This is the level arm between the pivot and the post of a machine's swing-out console.

Distances are from the pivot's upright axis. At the pivot end there is a housing whose mouth lies 110 mm out, with an opening 52 mm wide and 72 mm high. Inside it a 9 mm cable comes up on the pivot's axis and has to turn into the arm, with room for a fingertip. At the far end the arm meets the flat face of an upright steel socket, 60 mm square with corners of 8 mm radius, 266 mm out. The cable passes on through a 25 mm hole in that face.

When someone leans on a corner of the keyboard tray, the arm sees 122 N m of bending at the housing's mouth and 170 N m of twist. The console must not feel loose. 60 a year.

Twist is the larger load, so the arm should be a closed section, which also hides the cable. Square tube, 50 x 50 x 4 mm in S235, enters the housing with 1 mm at each side and meets the socket with 5 mm of its width left at each side. The socket's face is flat over 44 mm, so the tube's sides stand 3 mm over its rounded corners, and the weld there fills a gap of up to 0.6 mm. The bore of 42 mm passes the cable easily.

Stress is small: 122,000 / 9,500 = 13 MPa in bending and about 10 MPa in shear. Stiffness is the better measure. Over the free 156 mm, 170 N m twists the tube by less than 0.001 rad, about 0.4 mm at a tray corner 460 mm aside.

It is sawn square to 200 mm. That puts 44 mm of it in the housing and leaves 66 mm to the pivot's axis, where the cable can turn and a finger can reach it. It needs no holes.

The part in build123d (millimetres):

```python
"""Arm tube. y = 0 is its end at the socket's face, and y runs toward the pivot, whose axis is at y = 266."""

from collections import namedtuple
from build123d import *

Tube = namedtuple("Tube", "w h wall")  # outside corners are 2 x wall
ARM = Tube(50, 50, 4)
UP = (0, 0, 1)
BACK = (0, 1, 0)
RIGHT = (1, 0, 0)
CUT = Mode.SUBTRACT


def along(axis, sketch, start, end, mode=Mode.ADD):
    """Extrudes a sketch along an axis. Its u, v are y, z along "x"; x, z along "y"; and x, y along "z"."""
    plane, way = {"x": (Plane.YZ, RIGHT), "y": (Plane.XZ, BACK), "z": (Plane.XY, UP)}[axis]
    extrude(Pos(Vector(way) * min(start, end)) * (plane * sketch), abs(end - start), dir=way, mode=mode)


def tube(axis, size, start, end):
    w, h, wall = size
    with BuildSketch(mode=Mode.PRIVATE) as section:
        RectangleRounded(w, h, 2 * wall)
        RectangleRounded(w - 2 * wall, h - 2 * wall, wall, mode=CUT)
    along(axis, section.sketch, start, end)


with BuildPart() as part:
    tube("y", ARM, 0, 200)

result = part.part
```
